Inside a figure-shaped robot, a welded steel mast changes direction at the waist: four leaning legs end below this part and four upright posts start above it.

- Legs and posts are 20 mm square tube with 1 mm wall. Their axes meet the part at ±50 fore and aft and ±45 sideways from its centre. The legs lean outward 10 degrees, to the sides only.
- Each tube may carry 800 N, push or pull, so a leg also thrusts about 140 N sideways.
- All the leads for the upper body pass through the middle, in a rubber grommet made for a 60 mm hole in 3 mm sheet.
- The body shells are lowered over it: their opening is 140 × 160 mm with 20 mm corners, on the same centre.
- Drips may reach it.

120 a year.

Each post stands straight over the top of its leg, so the 800 N passes through the sheet and hardly bends it. A flat laser-cut plate is enough. Mild steel welds to the tubes without trouble, and 3 mm is what the grommet grips.

The tubes' outer faces span 120 × 110 mm. I make the plate 132 × 126, which leaves a ledge of 6 mm fore and aft and 8 mm at the sides for the fillet welds. It still passes the shells' opening with 4 mm to spare at front and back and 17 at each side. The corners have a 6 mm radius, so they don't catch a shell on its way down.

The 60 mm hole leaves 36 mm of plate ahead of it and behind it. The legs' sideways thrust of 140 N makes under 2 MPa there. The whole mast is painted after welding.

The model, in build123d:

```python
"""Waist plate."""

from build123d import *

LOW = (Align.CENTER, Align.CENTER, Align.MIN)
MAST_T = 3
WAIST_PLATE = (132, 126, 6)
WAIST_HOLE = 60


def rod(d, z0, z1, at=((0, 0),), mode=Mode.ADD, plane=Plane.XY):
    """Adds round bars along the plane's z to the piece that is being built."""
    with Locations(*(plane.location * Pos(x, y, z0) for x, y in at)):
        Cylinder(d / 2, z1 - z0, align=LOW, mode=mode)


def bore(d, z0, z1, at=((0, 0),), plane=Plane.XY):
    rod(d, z0, z1, at, Mode.SUBTRACT, plane)


def slab(size, z0, z1, at=(0, 0), mode=Mode.ADD, plane=Plane.XY):
    """Adds a block of length, width and corner radius to the piece that is being built."""
    outline = RectangleRounded if size[2] else Rectangle
    with BuildSketch(plane.offset(z0), mode=Mode.PRIVATE) as sketch:
        with Locations(at):
            outline(*(size if size[2] else size[:2]))
    extrude(sketch.sketch, z1 - z0, dir=plane.z_dir, mode=mode)


with BuildPart() as plate:
    slab(WAIST_PLATE, 0, MAST_T)
    bore(WAIST_HOLE, 0, MAST_T)

result = plate.part
```
